At the top of a plunger gauge the measuring spindle rises out of its upper bearing, and a cover must keep dust and fingers off it. The cover seats on a flange 8 mm across, which is the datum. Above the flange stands a bearing sleeve with an M6 x 0.5 outside thread, 7.7 mm tall. The 4 mm spindle moves inside and reaches 10.6 mm above the flange at full travel; a flat along it lets the air out downwards. The gauge is clamped by its lower end, so the cover takes knocks of 50 N from the side, 11.7 mm above the flange. It is handled with oily fingers. The yearly need is 20,000.

The cover is a plain turned part in 303 stainless, polished. It needs no plating against oily hands.

It is 8 mm across, flush with the flange, which leaves 1 mm of wall outside the thread. The knock gives 50 x 11.7 = 585 N·mm at the seat, or 17 MPa in that wall.

The thread is tapped 8.5 mm deep, more than the sleeve's 7.7 mm, so the rim closes on the flange before the thread runs out. The bore goes on to 11.3 mm and clears the risen spindle by 0.7 mm. With a length of 12.5 mm, the closed end is 1.2 mm thick. A 0.4 mm chamfer takes the sharp edge off the top.

The model, in OpenSCAD:

```openscad
// Cap.

$fn = 96;

cap_d = 8;
cap_l = 12.5;
cap_edge = 0.4;
cap_thread = 6;
cap_pitch = 0.5;
cap_tapped = 8.5;
cap_drilled = 11.3;

eps = 0.01;

module cap() {
    difference() {
        rotate_extrude()
            polygon([
                [0, 0],
                [cap_d / 2, 0],
                [cap_d / 2, cap_l - cap_edge],
                [cap_d / 2 - cap_edge, cap_l],
                [0, cap_l]
            ]);
        translate([0, 0, -eps])
            cylinder(d = cap_thread - cap_pitch, h = cap_drilled + eps);
        translate([0, 0, -eps])
            cylinder(d = cap_thread, h = cap_tapped + eps);
    }
}

cap();
```
